- Function: left-hand pivot of a ball launcher's tilting barrel. The other side clamps; this side only has to turn and slide.
- Ear of the fixed yoke: 3.2 mm thick, hole 6.2 mm.
- Barrel: carries an M4 threaded insert, 5 mm deep. Its face lies 0.7 mm inside the ear while the barrel is locked, and touches the ear when it is released.
- Balls run directly behind the insert; nothing may project into their way.
- Load: a 10 N side push at the muzzle, 90 mm ahead, with the pivots 57 mm apart, gives 16 N across this one.
- Fitted once at assembly, with a screwdriver. Must not work loose.
- Indoor air. 20,000 pieces a year.

A shoulder screw fits: it tightens against the barrel and leaves the ear free. A thread locker that plastics bear keeps it from working loose. The 6 mm shoulder is 4.2 mm long, made up of 3.2 for the ear, 0.7 for the slide and 0.3 of play.

Below it come 1.1 mm of relief and 3.9 mm of M4 thread. Together they are 5.0 mm, exactly the insert's depth, so the tip ends at the balls' bore and not in it.

The weakest section is the 3 mm relief. Even if it took all the bending, 16 N at 2.3 mm gives 14 MPa, little for steel. The head is 9 mm across and 2.4 mm high, with a 1.2 mm slot for a plain driver.

At 20,000 a year such a stepped round part is cheapest cold headed from wire, with a rolled thread and no chips. Only the relief can't be headed, since it is narrower than the thread's 3.5 mm blank beyond it; it is rolled in with the thread. The steel is C10C, zinc plated against rust.

The part in CadQuery (millimetres):

```python
"""Tilt pivot. Its shoulder is longer than the ear is thick, so that the ear turns freely."""

import cadquery as cq

EAR_IN = 27
EAR_OUT = 30.2
PIVOT_D = 6
TILT_SLIDE = 0.7  # when released, the barrel slides this far toward this ear
PAD_X = EAR_IN - TILT_SLIDE
RELIEF_D = 3
RELIEF_L = 1.1
PIVOT_HEAD_D, PIVOT_HEAD_H, PIVOT_THREAD, PIVOT_SLOT = 9, 2.4, 5, 1.2
PIVOT_SHOULDER = EAR_OUT - PAD_X + 0.3

screw = (
    cq.Workplane("XY")
    .circle(PIVOT_HEAD_D / 2)
    .extrude(PIVOT_HEAD_H)
    .faces(">Z")
    .edges()
    .chamfer(0.5)
    .faces("<Z")
    .workplane()
    .circle(PIVOT_D / 2)
    .extrude(PIVOT_SHOULDER)
    .faces("<Z")
    .workplane()
    .circle(RELIEF_D / 2)
    .extrude(RELIEF_L)
    .faces("<Z")
    .workplane()
    .circle(4 / 2)
    .extrude(PIVOT_THREAD - RELIEF_L)
    .faces("<Z")
    .edges()
    .chamfer(0.5)
    .faces(">Z")
    .workplane(origin=(0, 0, PIVOT_HEAD_H))
    .rect(PIVOT_HEAD_D, PIVOT_SLOT)
    .cutBlind(-PIVOT_SLOT)
)

result = screw
```
